- In a 12 kV panel, this conductor leads one phase from the current transformer down to the outgoing cable.
- 1,250 A continuously; 31.5 kA for 4 s, with a peak of 80 kA.
- Datum: the middle between the transformer's two M12 threads, on its downward face. They are 40 mm apart, left and right.
- An earthing contact bears on a vertical plane 45 mm behind the datum. Its two M10 bolts are 48 mm apart, 286 mm down, and go on into an insulating post behind.
- The cable's lug lies on the rear side: four M12 bolts on a 40 mm square, its middle 452 mm down. The lower two also hold a surge arrester's strap in front. The cable's clamp is 942 mm down.
- Phases stand 210 mm apart and need 125 mm of air between them.
- The peak pushes phases apart with 2 x 10⁻⁷ x 80,000² / 0.21 = 6.1 kN/m.
- Condensation at times.
- 6,000 a year.

One bend is enough to turn from the transformer's face to the cable, so this is an L of copper, 80 x 10 mm, laser-cut and bent.

- **Section:** 1,250 / 800 = 1.6 A/mm². Across the M10 holes it is 1,250 / 580 = 2.2 A/mm².
- **Width:** 80 mm leaves 130 mm of air between phases, 5 mm more than needed. It also puts the bar on edge against the fault force. Below the insulating post, 206 mm hang free: 6.1 x 206² / 2 = 129 N m. The cable is pushed as well, and about half the load on the 450 mm from the bar's end to the clamp hangs on the bar: 6.1 x 450 / 2 = 1,370 N, which adds 1,370 x 0.206 = 282 N m. Together that is 411 N m, or about 55 MPa across the M10 holes; half-hard copper yields at about 180 MPa.
- **Bend:** the inside radius of 15 mm stretches the outer skin by 10 / (2 x 15 + 10) = 25%. The flat before it leaves room for the transformer's bolts.
- **Holes:** 13.5 mm for M12 and 11 mm for M10. The bar ends 20 mm beyond the last row.
- **Surface:** tinned against corrosion, then coated with 0.5 mm of epoxy. The joints stay free of epoxy to carry current.

The part in build123d (millimetres):

```python
"""Cable bar. The origin lies 45 mm behind the brief's datum, on the front plane of the upright leg; y points to the rear and z up."""

import math
from build123d import *

BUS_FLOOR_Z = 1350
BAR_W, BAR_T, BAR_BEND = 80, 10, 1.5
BAR_HOLES = [(u, v) for u in (-20, 20) for v in (-20, 20)]  # bar end 80: four holes 13.5
CT_Y = 1125
CT_H = 240
CT_TERMINAL = 90
CT_BASE_T = 8
CT_Z = BUS_FLOOR_Z - CT_BASE_T - CT_H
DROP_Y, DROP_END = 1260, 610  # the cable bar's upright leg
LUG_Z = DROP_END + 40
SOCKET_Z = 866
EARTH_THROW = 50
EARTH_Z = SOCKET_Z - EARTH_THROW
KNIFE_HOLES = ((-24, 0), (24, 0))
X, Y, Z = Vector(1, 0, 0), Vector(0, 1, 0), Vector(0, 0, 1)
CUT = Mode.SUBTRACT
CLEARANCE = {3: 3.4, 4: 4.5, 5: 5.5, 6: 6.6, 8: 9, 10: 11, 12: 13.5, 16: 17.5}
PLANES = {"x": (Plane.YZ, X), "y": (Plane.XZ, Y), "z": (Plane.XY, Z)}


def raise_sketch(sketch, axis, start, end, mode=Mode.ADD, draft=0):
    plane, way = PLANES[axis]
    way_out = way * math.copysign(1, end - start)
    faces = (Pos(way * start) * (plane * sketch)).faces()
    extrude(Sketch([f if f.normal_at().dot(way_out) > 0 else -f for f in faces]), amount=abs(end - start), dir=way_out, taper=draft, mode=mode)


def outline(corners):
    """A polygon; a third number rounds that corner."""
    with BuildSketch(mode=Mode.PRIVATE) as sketch:
        with BuildLine():
            Polyline([c[:2] for c in corners], close=True)
        make_face()
        for u, v, radius in (c for c in corners if len(c) == 3):
            fillet(sketch.vertices().sort_by_distance((u, v, 0))[0], radius)
    return sketch.sketch


def prism(axis, corners, start, end, mode=Mode.ADD, draft=0):
    raise_sketch(outline(corners), axis, start, end, mode, draft)


def rod(axis, d, start, end, centres=((0, 0),), mode=Mode.ADD, draft=0):
    with BuildSketch(mode=Mode.PRIVATE) as sketch, Locations(*centres):
        Circle(d / 2)
    raise_sketch(sketch.sketch, axis, start, end, mode, draft)


def bore(axis, d, start, end, centres=((0, 0),)):
    rod(axis, d, start, end, centres, CUT)


def folded(axis, line, t, start, end, inside=1):
    """Sheet bent at an inside radius of so many thicknesses. The line is one face; the metal lies to its left (to its right if t is negative)."""
    points = [Vector(*p) for p in line]
    runs = [(b - a).normalized() for a, b in zip(points, points[1:])]
    near, far = [], []
    for point, before, after in zip(points, runs[:1] + runs, runs + runs[-1:]):
        across = point + Z.cross(before + after) * (t / (1 + before.dot(after)))
        turn = before.cross(after).Z * t
        radii = ((), ()) if abs(turn) < 1e-9 else (((inside + 1) * abs(t),), (inside * abs(t),))[::1 if turn > 0 else -1]
        near.append((point.X, point.Y, *radii[0]))
        far.append((across.X, across.Y, *radii[1]))
    prism(axis, near + far[::-1], start, end)


def around(centres, pattern):
    return [(a + u, b + v) for a, b in centres for u, v in pattern]


reach = CT_Y + CT_TERMINAL - DROP_Y
with BuildPart() as bar:
    folded("x", [(reach - 20, -BAR_T), (0, -BAR_T), (0, DROP_END - CT_Z)], BAR_T, -BAR_W / 2, BAR_W / 2, BAR_BEND)
    bore("z", CLEARANCE[12], -BAR_T, 0, [(-20, reach), (20, reach)])
    bore("y", CLEARANCE[10], 0, BAR_T, around([(0, EARTH_Z - CT_Z)], KNIFE_HOLES))
    bore("y", CLEARANCE[12], 0, BAR_T, around([(0, LUG_Z - CT_Z)], BAR_HOLES))

result = bar.part
```
